Under a quadcopter's strapped-on battery, two of these keep it from sliding on a flat laminate plate and off the screw heads, which stand 1.65 mm high. Measured from the point where the lines of the quadcopter's four arms cross, each lies at y = ±39.3 mm, between screw heads 5.7 mm across centred at x = ±29.3, and between a window that ends at y = 27 and key holes that begin at y = 51.6. At full thrust the two share 93 N, outdoors from -10 to 40 °C. The yearly need is 4,000.

Grip and weather decide the material: EPDM stays soft in the cold and stands sun and damp.

The screw heads leave 53 mm of length, and window and key holes 24.6 mm of width. I use 52 × 21 mm. At 3 mm thick the pad holds the battery 1.35 mm above the heads.

The top has a diamond tread, from two sets of V grooves at 45° to the sides, 0.5 mm deep and 1.8 mm apart. The edges bite whichever way the battery tries to slide. About a quarter of the top is left as lands, so 46 N on some 270 mm² presses with only 0.17 MPa.

It is pressed and cured in a shut mould whose cavity carries the tread, and the sides taper by 2° to release it. The back stays flat for an adhesive film, so the plate needs no more holes.

CAD program (FreeCAD, mm):

```python
"""Battery pad. A rubber pad with a diamond tread.

Drawn about the middle of its own back, which lies at z = 0; the tread faces +z.
"""

import math
import FreeCAD as App
import Part
from FreeCAD import Vector

DRAFT = 1
PAD_L = 52
PAD_W = 21
PAD_T = 3
TREAD_PITCH, TREAD_DEPTH, TREAD_GROOVE = 1.8, 0.5, 0.9


def rectangle(length, width, z):
    x, y = length / 2, width / 2
    return Part.makePolygon([
        Vector(-x, -y, z), Vector(x, -y, z), Vector(x, y, z), Vector(-x, y, z), Vector(-x, -y, z)
    ])


count = math.ceil((PAD_L + PAD_W) / math.sqrt(2) / TREAD_PITCH)
inset = PAD_T * math.tan(math.radians(2 * DRAFT))
pad = Part.makeLoft([
    rectangle(PAD_L, PAD_W, 0),
    rectangle(PAD_L - 2 * inset, PAD_W - 2 * inset, PAD_T),
], True, True)

# The V cutters end half a groove depth above the pad, clear of each other
top = TREAD_DEPTH / 2
half = 0.75 * TREAD_GROOVE
for way in (1, -1):
    across = Vector(1, way, 0).normalize()
    along = Vector(way, -1, 0).normalize()
    grooves = []
    for i in range(count):
        middle = Vector(0, 0, PAD_T) + across * ((i - (count - 1) / 2) * TREAD_PITCH) - along * PAD_L
        bottom = middle + Vector(0, 0, -TREAD_DEPTH)
        right = middle + across * half + Vector(0, 0, top)
        left = middle - across * half + Vector(0, 0, top)
        profile = Part.Face(Part.makePolygon([bottom, right, left, bottom]))
        grooves.append(profile.extrude(along * (2 * PAD_L)))
    pad = pad.cut(grooves)

result = pad
Part.show(result)
```
